Four upright posts carry the upper half of a delivery robot. Each stands on a rail and is clamped by one screw along its own axis, with about 3 kN. The post could still turn about that screw, or rock if it settles. This part steadies the foot. 200 are needed a year.

Measured from the corner where the post's face meets the rail's top:

- The rail runs away horizontally. It is 30 mm wide, with a slot 8.2 mm open along its middle that takes M6 nuts.
- The post rises at 90°. It is 20 mm wide, with a slot 6.2 mm open along its middle that takes M5 nuts. Both slots lie in one plane.
- A cargo tub hangs 48 mm above the rail.
- In hard braking each post's top, 299 mm up, is pushed along the rail with 30 N.
- The nuts can be set anywhere along either slot.

30 N at 299 mm is 9 N m at the post's foot. The axial screw keeps the foot closed up to 3 kN × 10 mm = 30 N m, so the bracket is a second hold. It mainly stops the post from turning.

A slice of 30 x 30 x 3 mm angle in 6063-T6 is enough. It is sawn 20 mm long, as wide as the post, and stays under the tub. Each leg has one hole 18 mm from the corner: 6.6 mm for the rail's M6 and 5.5 mm for the post's M5. At 18 mm both screw heads clear each other and the legs.

Could it replace the axial screw? Alone it would see 9 N m / 18 mm = 500 N at the upper hole. Over 15 mm to the root that bends a section of 30 mm³ to 250 MPa, more than this alloy bears. The axial screw must stay tight.

The model, in CadQuery:

```python
"""Corner bracket."""

import cadquery as cq

POST = 20
ANGLE, ANGLE_T, ANGLE_HOLE = 30, 3, 18  # corner brackets
CLEAR = {3: 3.4, 4: 4.5, 5: 5.5, 6: 6.6}  # clearance holes

bracket = (
    cq.Workplane("XY")
    .polyline(
        [
            (0, 0),
            (ANGLE, 0),
            (ANGLE, ANGLE_T),
            (ANGLE_T, ANGLE_T),
            (ANGLE_T, ANGLE),
            (0, ANGLE),
        ]
    )
    .close()
    .extrude(POST / 2, both=True)
    .copyWorkplane(cq.Workplane("XZ"))
    .pushPoints([(ANGLE_HOLE, 0)])
    .hole(CLEAR[6])
    .copyWorkplane(cq.Workplane("YZ", origin=(ANGLE_T, 0, 0)))
    .pushPoints([(ANGLE_HOLE, 0)])
    .hole(CLEAR[5])
)

result = bracket
```
